The arbor winds the mainspring of a toy's clockwork. Datum: midway between the frame plates, x towards the key.

- **Plates:** inner faces at ±7, 0.5 mm thick, 3 mm holes.
- **Spring:** strip of 5 × 0.2 mm centred at −4.25, with a 2 mm eye in its end. The arbor must pull it along when turned clockwise as seen from the key, and let it slip off when turned the other way.
- **Spring's cup:** 6.5 mm hole, near −1.3.
- **Main wheel:** runs free at 0.05 to 0.85, bore 4.2.
- **Ratchet:** at 0.9 to 1.9, turns with the arbor; its hole is 4.3 mm round with flats 3.2 apart.
- **Spacer tube:** bore 3.2, from the ratchet to the far plate.
- **Key:** 2.5 mm square socket, 6.5 mm deep, starting at 13.6. The body's wall is at 20.3.

Fingers can put 200 N mm on the key. The frame is closed with the shafts standing upright in a nest, −x end down. Oiled; 2,000 a year.

The steps are round and in line, so the arbor is turned from 11SMnPb30, and only the square, the ratchet's flats and the hook are milled.

- The 6 mm core takes the spring. A flat 2.5 mm from the axis leaves a hook 1.2 mm wide and 0.5 mm high. Its steep nose pulls the eye; its back falls away with the core's round, so the eye slides off if turned the wrong way.
- The wheel runs on 4.12 mm. Flats 3 mm apart drive the ratchet.
- The pivots are 2.92 mm. The core's shoulder stops 0.12 mm short of the lower plate; at the other plate the spacer tube takes the place of a shoulder.
- The lower pivot reaches 2 mm beyond its plate, so the arbor stands in the nest.
- The 2.4 mm square ends at 19.6, inside the wall. At 200 N mm it sees about 200 / (0.208 × 2.4³) = 70 MPa. Its pointed tip finds the key's socket.

The part in build123d (millimetres):

```python
"""Arbor. It lies along z, which is the brief's x, with the origin midway between the plates."""

from build123d import *

SQUARE, SQUARE_FROM, SQUARE_L, SQUARE_POINT = 2.4, 13.6, 6, 0.7
PLATE_X = 7
SHAFT_SHOULDER = PLATE_X - 0.12
SHAFT_END = PLATE_X + 2.5  # the pivots stand upright in a nest while the frame is closed
PLAY = 0.08
POINT = 0.5
ARBOR_HOLE, CORE_D, WHEEL_BORE, RATCHET_FLATS = 3, 6, 4.2, 3
HOOK_FLAT = 2.5
HOOK_W = 1.2
RATCHET_X = 0.9
RATCHET_T = 1
SPRING_W = 5
SPRING_X = -4.25
X = Vector(1, 0, 0)
Y = Vector(0, 1, 0)
UP = (Align.CENTER, Align.CENTER, Align.MIN)


def turned(steps, start):
    """A shaft along z from start, through cylinders (diameter, to) and cones (diameter, diameter, to)."""
    with BuildPart(mode=Mode.PRIVATE) as shaft:
        for *d, to in steps:
            with Locations((0, 0, start)):
                Cone(d[0] / 2, d[1] / 2, to - start, align=UP) if d[1:] else Cylinder(d[0] / 2, to - start, align=UP)
            start = to
    return shaft.part


def pointed(steps, start, first=POINT, last=POINT):
    """The same steps, with a lead-in on each end."""
    (d0, _), (d1, end) = steps[0], steps[-1]
    return [(d0 - 2 * first, d0, start + first), *steps[:-1], (d1, end - last), (d1, d1 - 2 * last, end)]


ARBOR_STEPS = pointed([(ARBOR_HOLE - PLAY, -SHAFT_SHOULDER), (CORE_D, 0), (WHEEL_BORE - PLAY, RATCHET_X + RATCHET_T), (ARBOR_HOLE - PLAY, SQUARE_FROM + SQUARE_L)],
                      -SHAFT_END, last=SQUARE_POINT)

with BuildPart() as arbor:
    add(turned(ARBOR_STEPS, -SHAFT_END))
    with BuildSketch(Plane.XY.offset(SQUARE_FROM)):  # the key's square
        Circle(CORE_D)
        Rectangle(SQUARE, SQUARE, mode=Mode.SUBTRACT)
    extrude(amount=SQUARE_L, mode=Mode.SUBTRACT)
    with BuildSketch(Plane.XY.offset(RATCHET_X)):
        Circle(CORE_D)
        Rectangle(RATCHET_FLATS, CORE_D, mode=Mode.SUBTRACT)
    extrude(amount=RATCHET_T, mode=Mode.SUBTRACT)
    # A flat on the core leaves the spring's hook standing. Its nose pulls the eye; turned the wrong way, its sloping back lifts the eye off
    with BuildSketch(Plane((0, HOOK_FLAT, SPRING_X), -X, Y)):
        Rectangle(CORE_D, 2 * SPRING_W)
        with Locations((CORE_D / 2, 0)):
            SlotOverall(CORE_D, HOOK_W, mode=Mode.SUBTRACT)
    extrude(amount=CORE_D, mode=Mode.SUBTRACT)

result = arbor.part
```
